Insulates a live metal sprayer, at up to 4 kV, from the earthed bracket that carries it. Datum, mm: bracket's leg face x = 0, foot's top z = 0, sprayer thumbscrew y = 0; y points to the instrument.

- Bracket: foot from y −55 to 9; leg up to z 45; M3 threads at (29, −43) and (6.5, 3).
- Sprayer: 16 wide, centred on x 18, seated at z 10. An M4 plastic thumbscrew comes up at x 18. Beside the leg, from z 14 to 34, the sprayer's live union holder is 19 wide.
- Live steel tab, 21 × 6 × 10: x 5 to 26, centred on y −34, from z 2 to 12. It locates and feeds the sprayer.
- Contact: an M3 pin enters the tab from the operator's side at x 8, z 5, with 8 showing. Its plug's shroud is 6 across. Fingers must not reach the pin.
- A finger-tight M4 plug sits in the operator's face at x 22, z 6.
- Splashes of methanol and acetonitrile; 150 yearly.

Acetal insulates well, stands the solvents and mills quickly. The body is 34 × 82 × 10 mm, which brings the sprayer to its height.

The tab sits in a closed pocket 8 mm deep, with 2 mm of acetal between it and the foot. The pocket is 6.1 mm wide for the 6 mm tab, so the tab sets the sprayer's place along its axis.

The tab lies only 5 mm from the bracket's leg. A wall 3 mm thick and 11 mm high stands between them, and a discharge must climb over it, which makes the path about 14 mm. Above the wall, the sprayer's union holder faces the leg across 8.5 mm of open air. At 4 kV that is about 0.5 kV/mm, while even sharp points need about 1 kV/mm to spark over such a gap.

The contact pin lies in a 6 mm bore 16 mm deep. It ends 8 mm inside the mouth, out of a finger's reach, and the plug's shroud fills the bore. The shortest surface path to earth is then about 10 mm, to be tested in damp air.

Counterbores 5 mm deep sink the fixing screws, which must be plastic too. A tapped hole 11 mm deep takes the M4 plug, whose thread is 8 mm long. At x 27 the hole would break up to 2 mm into the counterbore at (29, −43) and cut into the screw's seat. At x 22 it passes beside the counterbore, with 2 mm of acetal between them.

The model, in build123d:

```python
"""Platform. The brief's datum lies at (24, -107, -26) here; the axes point the same way."""

from build123d import *

Y = Vector(0, 1, 0)
Z = Vector(0, 0, 1)
CUT = Mode.SUBTRACT


def at_y(points, y):
    return [(x, y, z) for x, z in points]


def at_z(points, z):
    return [(x, y, z) for x, y in points]


SPRAY_X = 42
CONTACT_BORE = 6
PLATFORM_X, PLATFORM_Y, PLATFORM_Z = (24, 58), (-162, -80), (-26, -16)
PLATFORM_SCREWS = [(53, -150), (30.5, -104)]
PLATFORM_CAP = (46, -20)  # its hole passes 2 beside a fixing screw's counterbore
TAB_Y = -141
CONTACT = (32, -21)
THUMB_Y = -107
TAB_X, TAB_DEEP, CONTACT_Y = (29, 50), 8, TAB_Y - 5


def box(x0, x1, y0, y1, radius=0):
    return [(x0, y0, radius), (x1, y0, radius), (x1, y1, radius), (x0, y1, radius)]


def outline(corners):
    """A sketch from corners (x, y) or (x, y, radius)."""
    with BuildSketch(mode=Mode.PRIVATE) as sketch:
        Polygon(*[corner[:2] for corner in corners], align=None)
        for x, y, radius in (corner for corner in corners if any(corner[2:])):
            fillet(sketch.vertices().sort_by_distance((x, y))[0], radius)
    return sketch.sketch


def pad(axis, corners, low, high, mode=Mode.ADD):
    """Extrudes corners, given on the other two axes, from low to high along an axis."""
    plane = {"x": Plane.YZ.offset(low), "y": Plane.XZ.offset(-high), "z": Plane.XY.offset(low)}[axis]
    extrude(plane * outline(corners), high - low, dir=plane.z_dir, mode=mode)


def block(xs, ys, zs, mode=Mode.ADD):
    pad("z", box(*xs, *ys), *zs, mode)


def boss(points, way, diameter, length, mode=Mode.ADD):
    with Locations(*[Plane(point, z_dir=way) for point in points]):
        Cylinder(diameter / 2, length, align=(Align.CENTER, Align.CENTER, Align.MIN), mode=mode)


def drill(points, way, diameter, depth):
    boss(points, way, diameter, depth, CUT)


with BuildPart() as part:
    block(PLATFORM_X, PLATFORM_Y, PLATFORM_Z)
    block((PLATFORM_X[0], TAB_X[0] - 2), PLATFORM_Y, (PLATFORM_Z[1], -5))  # a wall between the live sprayer and the bracket
    pad("z", box(TAB_X[0] - 2, TAB_X[1] + 2, TAB_Y - 3.05, TAB_Y + 3.05, 2.2), PLATFORM_Z[1] - TAB_DEEP, PLATFORM_Z[1], CUT)
    drill(at_y([CONTACT], CONTACT_Y), -Y, CONTACT_BORE, CONTACT_Y - PLATFORM_Y[0])
    drill(at_y([CONTACT], CONTACT_Y), Y, 3.2, TAB_Y - CONTACT_Y)
    drill(at_y([PLATFORM_CAP], PLATFORM_Y[0]), Y, 4, 11)
    drill(at_z(PLATFORM_SCREWS, PLATFORM_Z[1]), -Z, 3.4, 10)
    drill(at_z(PLATFORM_SCREWS, PLATFORM_Z[1]), -Z, 6, 5)
    drill([(SPRAY_X, THUMB_Y, PLATFORM_Z[0])], Z, 4.5, 10)

result = part.part
```
